Needed: 4,000 caps a year for the top of a steel ram that is struck with a 1.8 kg mallet, about 40 J a blow, thousands of times. The cap spares both mallet and ram and must be renewable on site without special tools.

Measured up from the ram's flange, which is 45 mm across, the ram offers a neck 28 mm in diameter up to 10 mm. It then widens to 30 mm at 11 mm and narrows to 24 mm at the crown, 14 mm up. Nothing limits the height above that. The cap must not overhang the flange. It may meet oil and sawdust, and must not fly off when the ram springs back.

The cap is oil-proof NBR of 80 Shore A, compression moulded in one piece.

The ram's knob already offers a hold, so the cap needs no screw or glue. Its hollow copies neck and knob but is 0.25 mm smaller in radius all round, so it grips everywhere. The 27.5 mm mouth stretches about 9 % to pass the 30 mm knob and closes behind it. An undercut that small also lets the moulding be pulled off its core.

The outside is 45 mm at the flange and tapers to 44 mm, so nothing overhangs. At 31 mm high it has 17 mm of rubber between mallet and steel, which is where it wears. The wall round the neck is nearly 9 mm thick, enough to keep the lip closed. The top edge is rounded 3 mm, because a sharp rim would chip under slanting blows.

CAD program (FreeCAD, mm):

```python
"""Ram cap."""

import FreeCAD as App
import Part
from FreeCAD import Vector

FLANGE_D = 45
NECK_D, NECK_L, KNOB_D, KNOB_L = 28, 11, 30, 3  # a mushroom, whose rim holds the cap
CAP_H, CAP_GRIP = 31, 0.25


def edges_at(shape, z):
    """The edges that lie at height z."""
    return [e for e in shape.Edges if all(abs(v.Z - z) < 1e-5 for v in e.Vertexes)]


def cap_core():
    """The hollow has the shape of neck and knob, a little smaller: its lip is stretched over the knob and closes behind it."""
    lip = (NECK_D / 2 - CAP_GRIP, NECK_L - (KNOB_D - NECK_D) / 2)
    rim = (KNOB_D / 2 - CAP_GRIP, NECK_L)
    crown = (KNOB_D / 2 - KNOB_L - CAP_GRIP, NECK_L + KNOB_L)
    points = [(0, 0), (lip[0], 0), lip, rim, crown, (0, crown[1]), (0, 0)]
    profile = Part.Face(Part.makePolygon([Vector(x, 0, z) for x, z in points]))
    core = profile.revolve(Vector(0, 0, 0), Vector(0, 0, 1), 360)
    core = core.makeFillet(2.5, edges_at(core, crown[1]))
    return core.makeFillet(0.2, edges_at(core, rim[1]))


def cap_skin():
    skin = Part.makeCone(FLANGE_D / 2, FLANGE_D / 2 - 0.5, CAP_H)
    return skin.makeFillet(3, edges_at(skin, CAP_H))


result = cap_skin().cut(cap_core())
Part.show(result)
```
